Inside the foot of a kettle's handle, a small piece ties the handle's channel to the vessel and holds the screw of the channel's cover. The datum is the point where the screw's axis meets the cover's inner face. "Deep" is along the screw, "down" is square to it, toward the vessel.

- Channel: 16 mm between its walls, 1.5 mm stainless.
- Cover screw: M2.5, reaching 3.4 mm past the datum.
- Cover's lips: one along the inside of each channel wall, reaching 2.7 mm deep and 0.6 mm in from the wall. Keep clear of them.
- Vessel: 0.5 mm stainless, curved at 64 mm radius, about 8 mm down and nearly square to that direction.
- Spout's root: a bead 2 mm high, starting 7 mm deep at the vessel's surface. Keep clear of it.
- Shares a bending moment of 4.5 N·m with channel and spout.
- Steam and washing water.
- 100,000 a year.

The piece has to join two walls, a curved vessel and a screw, so I make it a U. Its web lies behind the cover and its two legs lie along the channel's walls. At 15.8 mm wide it leaves 0.1 mm a side, close enough to laser weld once the walls are clamped onto it.

It is 304 strip, 1.2 mm thick, from a progressive die. The inside bend radius is 2.8 mm, well over one thickness. That rounds the outside to 4 mm, which clears the cover's lips by 0.2 mm; an inside radius under 2.3 mm would foul them. The lower end is cut to the vessel's curve, so the web can be welded across its full width. The legs' lower corners are cut off by 3 mm to clear the spout's bead.

Plain strip would give the screw under three threads. A collar raised 1 mm toward the cover makes 2.2 mm of thread, nearly five pitches, and the cover rests on it.

CAD program (FreeCAD, mm):

```python
"""Bracket. A U inside the foot of the handle's channel, with a tapped collar for the cover's screw.

The origin is on the screw's axis at the web's face, 1 mm deeper than the datum; x runs down and z deep.
In the names below, the neck is the channel and the dome is the vessel.
"""

import FreeCAD as App
import Part
from FreeCAD import Vector
from math import cos, radians, sin


def ray(length, angle):
    return Vector(length * cos(radians(angle)), 0, length * sin(radians(angle)))


def place(point, angle):
    """A frame at a point of the middle plane, whose z axis rises at the angle."""
    return App.Placement(point, App.Rotation(Vector(0, 1, 0), 90 - angle))


SHEET = 0.5
SHOULDER, SHOULDER_R = Vector(21, 0, 44.5), 64  # the arc of the upper dome
CREASE_ANGLE, TOP_ANGLE = 16, 72
CREASE, TOP = (SHOULDER + ray(SHOULDER_R, a) for a in (CREASE_ANGLE, TOP_ANGLE))
SPOUT_ANGLE = 39.5
SEAT_DEPTH = 2.5
SEAT_BLEND = 10
ROOT = SHOULDER + ray(SHOULDER_R - SEAT_DEPTH, SPOUT_ANGLE)
NECK_W, NECK_T = 19, 1.5
COVER = Vector(26, 0, 130.5)
COVER_R = 39
SCREW_ANGLE = -37
SCREW_D = 2.5
SCREW = COVER + ray(COVER_R, SCREW_ANGLE)
BRACKET_T, BRACKET_BEND, BRACKET_CORNER, BOSS_H = 1.2, 2.8, 3, 1
BRACKET_W, BRACKET_DEPTH, BRACKET_UP, BRACKET_DOWN = NECK_W - 2 * NECK_T - 0.2, 8, 5, 8.2
ON_BRACKET = place(SCREW + ray(SHEET + BOSS_H, SCREW_ANGLE), SCREW_ANGLE)

# The upper dome's outside, with a flat for the spout
middle = SHOULDER + ray(SHOULDER_R, (CREASE_ANGLE + TOP_ANGLE) / 2)
foot, peak = Vector(0, 0, CREASE.z), Vector(0, 0, TOP.z)
profile = Part.Wire([
    Part.makeLine(foot, CREASE),
    Part.Arc(CREASE, middle, TOP).toShape(),
    Part.makeLine(TOP, peak),
    Part.makeLine(peak, foot),
])
dome = Part.Face(profile).revolve(Vector(0, 0, 0), Vector(0, 0, 1), 360)
dome.rotate(Vector(0, 0, 0), Vector(0, 0, 1), 180)  # keeps the seam away from the flat
above = Part.makeBox(60, 60, 10, Vector(-30, -30, 0))
above.Placement = place(ROOT, SPOUT_ANGLE)
dome = dome.cut(above)
flat = min(dome.Faces, key=lambda f: f.CenterOfMass.distanceToPoint(ROOT))
dome = dome.makeFillet(SEAT_BLEND, flat.Edges)
dome.Placement = ON_BRACKET.inverse().multiply(dome.Placement)

length = BRACKET_UP + BRACKET_DOWN


def trough(width, bottom, bend):
    """A block along x, with its two lower edges rounded."""
    block = Part.makeBox(length, width, BRACKET_DEPTH, Vector(-BRACKET_UP, -width / 2, bottom))
    lower = [
        e for e in block.Edges
        if e.BoundBox.XLength > length / 2 and e.CenterOfMass.z < bottom + BRACKET_DEPTH / 2
    ]
    return block.makeFillet(bend, lower)


room = trough(BRACKET_W - 2 * BRACKET_T, BRACKET_T, BRACKET_BEND)
bracket = trough(BRACKET_W, 0, BRACKET_BEND + BRACKET_T).cut(room)
corners = [
    e for e in bracket.Edges
    if e.CenterOfMass.x > BRACKET_DOWN - 0.01 and e.CenterOfMass.z > BRACKET_DEPTH - 0.01
]
bracket = bracket.makeChamfer(BRACKET_CORNER, corners)  # clears the spout's bead
bracket = bracket.cut(dome)

boss = Part.makeCylinder((SCREW_D + BRACKET_T) / 2, BOSS_H, Vector(0, 0, -BOSS_H))
hole = Part.makeCylinder(SCREW_D / 2, BOSS_H + BRACKET_DEPTH, Vector(0, 0, -BOSS_H))
bracket = bracket.fuse(boss).cut(hole).removeSplitter()

result = bracket
Part.show(result)
```
